A toy robot's upper arm is a shell in two halves, parted across its depth. This is the front half; it hangs from the shoulder and carries the elbow. It must fit either arm.

- Datum: the elbow's axis, in the seam, at mid-width.
- Forearm: a tongue 14.6 mm wide, rounded at 9.5 mm, with an 8 mm trunnion that reaches 12 mm to each side. It swings forward 90°. Its shoulder lies 10.6 mm from the axis.
- A rubber ring, 8 x 1.5 mm, sits on each trunnion beside the tongue and must brake it. The forearm's weight makes at most 0.03 N m.
- Shoulder shell: an opening 31.2 mm wide that reaches 10.6 mm ahead of the seam. Two 4 mm pegs point back at it, 7.5 mm to each side and 30.5 mm up, ending 8 mm ahead of the seam. Ribs block the room from 36 mm up.
- Back half: a 5.3 mm socket, 1 mm deep, 18 mm up, with a hole for a 2.6 x 8 screw.
- 200,000 a year, handled by children.

The elbow decides the shape. When the forearm is raised, its shoulder comes round to 10.6 mm ahead of the axis, so the arm's front face stays at 10.5 mm and its lower edge is rounded about the elbow.

A fork 15 mm wide takes the tongue with 0.2 mm on each side. Half-round seats of 8.3 mm carry the trunnion. Next to the tongue they widen to 10.4 mm over 2 mm: the ring's 1.5 mm cord is squeezed to 1.2 mm there, and that makes the brake. Its torque is still to be tested.

At the top two 4.15 mm holes drop over the shoulder's pegs, so closing the shoulder traps the arm without screws. One boss enters the back half's socket, centres the halves there and takes the screw from behind. It is round, so it is the tongue in the fork that keeps the halves from turning about it.

It is ABS, which is tough and takes tapping screws, moulded with 1.6 mm walls. The fork's cheeks are thicker, 3.2 mm: 2 mm for the ring and 1.2 mm for the trunnion's seat. So is the boss's foot, where the screw's hole ends 2.5 mm short of the front face. Both places may show sink marks. Everything inside faces the seam, so the mould opens straight. It is symmetric about its middle and serves both arms.

The part in CadQuery (millimetres):

```python
"""Upper arm front. The elbow's axis lies at z = 198, in the seam y = 0 and along x; the front faces -y."""

import math
import cadquery as cq

WALL = 1.6  # shells
SLIGHT = 0.7  # draft on ribs, bosses and bores
LINE_DEEP = 0.35
PILOT_D, BOSS_D = 2.0, 5.2
SPIGOT = 1.0  # a boss enters its well by so much, and locates the halves
LAND = 2.7  # the undrafted part of a hole

ELBOW_Z = 198
ARM_X = 78.5
KEY_X = 71
UPPER_W, UPPER_H, UPPER_TOP, FORK_W, ELBOW_R = 31, 10.5, 233, 15, 9.5
UPPER_PEGS = [(KEY_X - ARM_X, 228.5), (ARM_X - KEY_X, 228.5)]
SCREW_Z, TRUNNION_D, GLAND_D = 216, 8, 10.4


def taper(depth, draft):
    return depth * math.tan(math.radians(draft))


def pad(u0, u1, v0, v1, h0, h1, draft):
    """A rectangle extruded from h0 to h1 with draft."""
    w, h, t = u1 - u0, v1 - v0, taper(h1 - h0, draft)
    return (
        cq.Workplane("XZ")
        .workplane(offset=h0)
        .center((u0 + u1) / 2, (v0 + v1) / 2)
        .rect(w, h)
        .workplane(offset=h1 - h0)
        .rect(w - 2 * t, h - 2 * t)
        .loft(ruled=True)
    )


def knuckle(inset=0.0):
    """A flat part of a shell whose lower edge is rounded about the elbow."""
    side = UPPER_W / 2 - inset
    return (
        pad(-side, side, ELBOW_Z - ELBOW_R + inset, UPPER_TOP - inset, -0.3 * inset, UPPER_H - inset, 1)
        .faces("<Y")
        .edges("<Z")
        .fillet(ELBOW_R - 0.4 - inset)
    )


def fork_slot(side_wall=0.0, top_wall=0.0):
    side = FORK_W / 2 + side_wall
    return pad(-side, side, 170, ELBOW_Z + ELBOW_R + 0.1 + top_wall, -1, 20, -1)


def upper_arm_form(inset=0.0):
    return knuckle(inset).cut(fork_slot(2 * inset, inset))


# the outside, with its side steps and line
steps = (
    cq.Workplane("XZ")
    .workplane(offset=UPPER_H - 0.5)
    .pushPoints([(-15.2, 202), (15.2, 202)])
    .rect(3.6, 44)
    .extrude(2)
)
line = (
    cq.Workplane("XZ")
    .workplane(offset=UPPER_H - LINE_DEEP)
    .center(0, 212.55)
    .rect(28, 0.7)
    .extrude(2)
)
body = upper_arm_form().cut(steps).cut(line)

# the hollow, round the screw's boss
boss = cq.Solid.makeCone(
    BOSS_D / 2, BOSS_D / 2 + taper(14, SLIGHT), 14, cq.Vector(0, 2, SCREW_Z), cq.Vector(0, -1, 0)
)
body = body.cut(upper_arm_form(WALL).cut(cq.Workplane(obj=boss)))

# trunnion seats
elbow = cq.Workplane("YZ", origin=(0, 0, ELBOW_Z))
body = body.cut(elbow.circle((TRUNNION_D + 0.3) / 2).extrude(FORK_W / 2 + 4.5, both=True))
body = body.cut(elbow.circle(GLAND_D / 2).extrude(FORK_W / 2 + 2, both=True))

# peg holes
body = body.cut(
    cq.Workplane("XZ")
    .workplane(offset=UPPER_H - 2)
    .pushPoints(UPPER_PEGS)
    .circle(4.15 / 2)
    .extrude(3)
)

# spigot
spigot_r = (BOSS_D - 0.05) / 2
spigot = cq.Solid.makeCone(
    spigot_r,
    spigot_r - taper(SPIGOT + 0.5, 1),
    SPIGOT + 0.5,
    cq.Vector(0, -0.5, SCREW_Z),
    cq.Vector(0, 1, 0),
)
body = body.union(cq.Workplane(obj=spigot))

# pilot hole for a tapping screw: a lead-in, then plain for the length LAND, and drafted before and beyond
r, start, deep = PILOT_D / 2, 2.5, SPIGOT + 8
mouth = r + taper(start - 0.3, 0.6)
end = start + LAND
pilot = (
    cq.Workplane("XY", origin=(0, SPIGOT, SCREW_Z))
    .polyline(
        [
            (0, 0.05),
            (mouth + 0.35, 0.05),
            (mouth, -0.3),
            (r, -start),
            (r, -end),
            (r - taper(deep - end, 0.6), -deep),
            (0, -deep),
        ]
    )
    .close()
    .revolve(360, (0, 0, 0), (0, 1, 0))
)

result = body.cut(pilot)
```
